Two thin steel needles, 1.5 mm in diameter with walls of 0.2 mm, hang side by side in an acetal holder, their axes 3.3 mm apart. Each is held by an M3 set screw that would crush the bare tube. This part goes round the needle, takes the screw, and sets the needle's height, so that a replacement comes back to the same place. Measured from the holder's underside, the holder is 10 mm thick and the screw bears at 4 mm. At least 0.7 mm of acetal must remain between the two needles' seats. A landing needle pushes up with 20 N at most. Buffer may wet the joint. Every instrument has two, which makes 300 a year.

The spacing limits the diameter. At 2.5 mm, in a bore of 2.55 mm, 0.75 mm of acetal remains between the seats. The 1.55 mm bore slides over the needle with 0.025 mm all round, a good gap for solder, and leaves a wall of 0.47 mm under the screw.

The sleeve is 8 mm long, so the screw at 4 mm presses on its middle. It also leaves 2 mm of the holder above it as a stop. Pushed home against that stop, it fixes the needle's height. Over 8 mm the solder has 38 mm², so 20 N loads it with 0.5 MPa.

It is 316 like the needle, so the two steels make no corroding pair. The tin-silver solder still makes one with them: it is less noble, and buffer left on it slowly eats it, so rinse the joint with water after a spill. It is turned from rod and passivated. The 0.3 mm chamfers on the outside let it start easily in its bore.

CAD program (build123d, mm):

```python
"""Needle ferrule. Soldered on the needle: it takes the set screw and sets the tip's height.
Drawn upside down: z = 0 is level with the holder's underside, and -z points up into the holder."""

from build123d import *

PROBE_D = 1.5
FERRULE_D = 2.5
FERRULE_H = 8
UP = (0, 0, 1)
RIGHT = (1, 0, 0)
LOW = (Align.CENTER, Align.CENTER, Align.MIN)
CUT = Mode.SUBTRACT


def place(at, z, x=None):
    return Plane(origin=at, z_dir=z, x_dir=x or (UP if z[0] else RIGHT)).location


def rods(spots, way, d, length, mode=Mode.ADD):
    with Locations(*[place(spot, way) for spot in spots]):
        Cylinder(d / 2, length, align=LOW, mode=mode)


def barrel(d, z, mode=Mode.ADD):
    rods([(0, 0, z[0])], UP, d, z[1] - z[0], mode)


d = FERRULE_D
bore = PROBE_D + 0.05
length = FERRULE_H

with BuildPart() as ring:
    barrel(d, (-length, 0))
    chamfer(ring.edges().filter_by(GeomType.CIRCLE), 0.3)
    barrel(bore, (-length, 0), CUT)

result = ring.part
```
